A drone motor turns its propeller through this part at up to 21,500 rpm, with 0.30 N m of torque and 24 N of upward thrust. Heights are from the motor's foot: two bearings of 6 mm bore stand between 3.4 and 13.5 mm, with inner rings 7.8 mm outside; a bell cap with a 6 H7 bore is pressed on from 14.5 to 20 mm; and a propeller with a 5 mm bore sits from 20 to 27 mm under an M5 lock nut 6.2 mm high. Below the lower bearing an O-ring, 5 mm bore and 1.5 mm cord, is squeezed 0.35 mm by a washer and an M3 screw to take up end play with about 28 N; the motor works outdoors, and 8,000 are needed a year.

Bearings, press fit and outdoor use point to 420 stainless steel, turned, hardened and ground.

The journal is 5.99 mm, a sliding fit in the bearings. Above it a collar 7.6 mm across and 1 mm high stands on the upper inner ring without overhanging it. The cap rests on the same collar, so the pull of the propeller nut ends there and not in the press fit. The cap's seat is 6.03 mm.

A 4.96 mm neck centres the propeller. The M5 thread starts at 25.5 mm, inside the hub, so the nut can clamp fully; it ends at 35 mm, 1.8 mm past the nut.

At the bottom a 5 mm spigot keeps the O-ring under the inner ring and off the bearing's shield. The shaft ends at 2.25 mm, and that length sets the squeeze. The bore right through is 2.5 mm, the tapping size for the M3 screw.

The model, in OpenSCAD:

```openscad
// Motor shaft. Hollow; the collar takes the pull of the propeller nut and stands on the upper bearing.

$fn = 96;
eps = 0.01;

BEARING_BORE = 6;
LOWER_BEARING_Z = 3.4;
STATOR_H = 7;
STATOR_Z = 6.5;
TUBE_TOP = STATOR_Z + STATOR_H;
SEAT_Z = 20;
SHAFT_PRESS = 0.03;
SHAFT_PLAY = 0.01;
LEAD_IN = 0.3;
SHAFT_TOP = 35;
SHAFT_BORE = 2.5;
PROP_THREAD_D = 5;
PROP_THREAD_Z = 25.5;
COLLAR_D = 7.6;
COLLAR_H = 1;
END_THREAD = 6.5;
O_RING_BORE = 5;
O_RING_CORD = 1.5;
O_RING_SQUEEZE = 0.35;
SHAFT_Z = LOWER_BEARING_Z - O_RING_CORD + O_RING_SQUEEZE;
JOURNAL_Z = LOWER_BEARING_Z + 0.6;  // below it a spigot keeps the O-ring under the inner ring, off the shield
JOURNAL_CONE = 0.5;
CAP_Z = TUBE_TOP + COLLAR_H;
SHAFT_STEP_Z = SEAT_Z - 0.4;
HUB_BORE = 5;
HUB_PLAY = 0.04;

JOURNAL_D = BEARING_BORE - SHAFT_PLAY;
CAP_SEAT_D = BEARING_BORE + SHAFT_PRESS;
NECK_D = HUB_BORE - HUB_PLAY;

// The shaft's outline below and above its collar: [radius, z]
spigot = O_RING_BORE / 2;
journal = JOURNAL_D / 2;
seat = CAP_SEAT_D / 2;
crest = PROP_THREAD_D / 2;
neck = min(NECK_D / 2, crest);

below = [
    [spigot - LEAD_IN, SHAFT_Z],
    [spigot, SHAFT_Z + LEAD_IN],
    [spigot, JOURNAL_Z - JOURNAL_CONE],
    [journal, JOURNAL_Z],
    [journal, TUBE_TOP],
    [COLLAR_D / 2, TUBE_TOP]
];
above = [
    [COLLAR_D / 2, CAP_Z],
    [seat, CAP_Z],
    [seat, SHAFT_STEP_Z - 0.5],
    [seat - LEAD_IN, SHAFT_STEP_Z],
    [neck, SHAFT_STEP_Z],
    [neck, PROP_THREAD_Z - 0.2],
    [crest, PROP_THREAD_Z],
    [crest, SHAFT_TOP - 0.5],
    [crest - 0.5, SHAFT_TOP]
];

module shaft() {
    difference() {
        rotate_extrude()
            polygon(concat(below, above, [[SHAFT_BORE / 2, SHAFT_TOP], [SHAFT_BORE / 2, SHAFT_Z]]));
        translate([0, 0, SHAFT_Z - eps])
            cylinder(d = 3, h = END_THREAD + eps);
    }
}

shaft();
```
